- One of two arms that reach along the long rims of a kitchen pan and clamp it; 600 a year.
- Datum: the gripper's mounting axis; x runs along the pan.
- It lies on a sliding block that ends at x = 170. Its screws come up from below: M8 at x = 134 and 152, with 6 mm dowels at 122 and 164. Bearing carriages fill the space up to x = 112.
- Above the block there are 24 mm of free height.
- Three rim pads, 10 wide and faced on the inside with 3 mm of silicone, hang under its outer side at x = 220, 315 and 405, each by two M4 screws 20 mm apart. It must also reach inward over the rim to hold it down.
- Load: 50 N of pan, centred at x = 450, and 150 N of clamping force sideways.
- Splashes; pans up to 90 °C.

This is a cantilever loaded both down and sideways, so a nearly square bar suits it. The pads take 10 mm and the overhang inside them another 10, 3 over the silicone and 7 above the rim, which makes it 20 mm wide. At 22 mm high it keeps 2 mm free above.

At the block's end the pan gives 50 × 280 = 14,000 N mm, and the clamp at worst 150 × 235 = 35,000 N mm. Together that is about 33 MPa, and under 40 at the pads' holes, which 6061-T6 carries easily. The tip sinks about 0.25 mm under the pan.

The bar runs from x = 116, just clear of the carriages, to 428, past the last pad. The M4 threads are drilled in two rows, 5 mm each side of the middle, so one part serves left and right. Six threads of each bar then take no screw, and left open they would face down at the pan's rim, where splashes lodge. So they are filled flush with food-grade silicone when the pads go on, of a neutral-curing kind that spares the aluminium, and from the bottom of each hole up, so that no air stays behind it. That takes just under 1 cm³ a bar. Flat bar of 25 × 20, since 22 × 20 is no stock size, is sawn to length and milled down to 22 mm high, then drilled, reamed and tapped, all from the underside.

The model, in build123d:

```python
"""Jaw. x counts from the gripper's mounting axis, y from the bar's middle, and z up from its underside."""

import math
from collections import defaultdict, namedtuple
from build123d import *

LEAD_IN = 0.5
PITCH = {3: 0.5, 4: 0.7, 5: 0.8, 6: 1, 8: 1.25, 10: 1.5, 12: 1.75, 16: 2}


def polar(r, angle):
    return r * math.cos(math.radians(angle)), r * math.sin(math.radians(angle))


def corners(w, h, x=0, y=0):
    return [(x + i * w / 2, y + j * h / 2) for i, j in ((-1, -1), (1, -1), (1, 1), (-1, 1))]


JAW_ROOT, JAW_TIP, JAW_W, JAW_H, JAW_SCREWS_X, JAW_DOWELS_X = 116, 428, 20, 22, (134, 152), (122, 164)
PADS_X = (220, 315, 405)


def up(z, x=0, y=0):
    return Plane((x, y, z), (1, 0, 0), (0, 0, 1))


def down(z, x=0, y=0):
    return Plane((x, y, z), (1, 0, 0), (0, 0, -1))


def swung(plane, angle):
    return Plane(plane.location * Rot(0, 0, angle))


def outline(points, radius=0):
    """A polygon with rounded corners; a third number is that corner's own radius."""
    face = Face(Wire.make_polygon([(*p[:2], 0) for p in points]))
    face = face if face.normal_at().Z > 0 else Face(Wire.make_polygon([(*p[:2], 0) for p in points[::-1]]))
    for p in points:
        if r := (p[2] if len(p) > 2 else radius):
            face = face.fillet_2d(r, [face.vertices().sort_by_distance((*p[:2], 0))[0]])
    return face


def disc(d, x=0, y=0):
    return Face(Wire.make_circle(d / 2, up(0, x, y)))


def teardrop(x0, r0, x1, r1):
    """Two circles on the x axis and their tangents."""
    a = math.degrees(math.acos((r0 - r1) / (x1 - x0)))
    p, q = (Vector(x0, 0) + polar(r0, s * a) for s in (1, -1))
    u, v = (Vector(x1, 0) + polar(r1, s * a) for s in (1, -1))
    return Face(Wire([Edge.make_three_point_arc(p, (x0 - r0, 0), q), Edge.make_line(q, v), Edge.make_three_point_arc(v, (x1 + r1, 0), u), Edge.make_line(u, p)]))


def prism(face, plane, height):
    return Solid.extrude(plane * face, plane.z_dir * height)


def spun(profile, plane=Plane.XY):
    """A profile of (radius, height) revolved about the plane's normal."""
    return plane * Solid.revolve(Face(Wire.make_polygon([(r, 0, z) for r, z in profile])), 360, Axis.Z)


Cut = namedtuple("Cut", "kind plane spots d depth was floor pitch face point runout", defaults=[None] * 4 + [2])  # floor: the stock on it, where the pocket is cast; runout: pitches drilled beyond a thread
CUTS = defaultdict(list)
POINT = math.tan(math.radians(20))


def ream(plane, spots, d, depth):
    return Cut("ream", plane, spots, d, depth, 0)


def tap(plane, spots, m, depth):
    return Cut("tap", plane, spots, m, depth, 0, pitch=PITCH[m])


def cutter(cut):
    if cut.kind == "flat":
        return prism(outline(corners(*cut.d)), down(0), cut.depth)
    if cut.kind == "slot":
        return prism(teardrop((cut.d - cut.was) / 2, cut.d / 2, (cut.was - cut.d) / 2, cut.d / 2), swung(down(0), 90), cut.depth)
    if cut.kind == "profile":
        return prism(Face(disc(cut.was).outer_wire(), [cut.face.outer_wire()]), up(-cut.depth), cut.depth)
    r, z = cut.d / 2, -cut.depth
    if cut.kind == "groove":
        return spun(steps((cut.d, z, 0), (cut.was, 0, z)))
    if cut.kind == "spigot":
        return spun([(r - LEAD_IN, 0), (cut.was / 2, 0), (cut.was / 2, z), (r, z), (r, -LEAD_IN)])
    wall = [(r + LEAD_IN, 0), (r, -LEAD_IN), (r, z)] if cut.kind == "seat" else [(r, 0), (r, z)]
    if cut.kind in ("tap", "ream"):
        core, more = ((cut.d - cut.pitch) / 2, cut.runout * cut.pitch) if cut.kind == "tap" else (r - 0.1, 1)
        return spun([(0, 0), *wall, (core, z), (core, z - more), (0, z - more - core * (cut.point or POINT))])
    return spun([(0, 0), *wall, (0, z - r * (cut.point or POINT) * (cut.kind == "drill"))])


def machine(folder, *cuts):
    CUTS[folder] += cuts
    add([cut.plane.location * Pos(*spot) * tool for cut in cuts for tool in [cutter(cut)] for spot in cut.spots], mode=Mode.SUBTRACT)


def steps(*runs):
    """(diameter, from, to) runs as profile points."""
    return [(d / 2, z) for d, z0, z1 in runs for z in (z0, z1)]


def moved(spots, x=0, y=0):
    return [(u + x, v + y) for u, v in spots]


PAD_SCREWS = [(-10, 0), (10, 0)]
LEDGE_SCREWS = [s for x in PADS_X for s in moved(PAD_SCREWS, x)]
PAD_W = JAW_W / 2

with BuildPart() as p:
    extrude(outline(corners(JAW_TIP - JAW_ROOT, JAW_W, (JAW_TIP + JAW_ROOT) / 2)), amount=JAW_H)
    machine("jaw", tap(down(0), [(x, 0) for x in JAW_SCREWS_X], 8, JAW_H + 3), ream(down(0), [(x, 0) for x in JAW_DOWELS_X], 6, 11),
            tap(down(0), moved(LEDGE_SCREWS, 0, PAD_W / 2) + moved(LEDGE_SCREWS, 0, -PAD_W / 2), 4, 11))  # the row over the rim takes no screws, and is filled with silicone at fitting

result = p.part
```
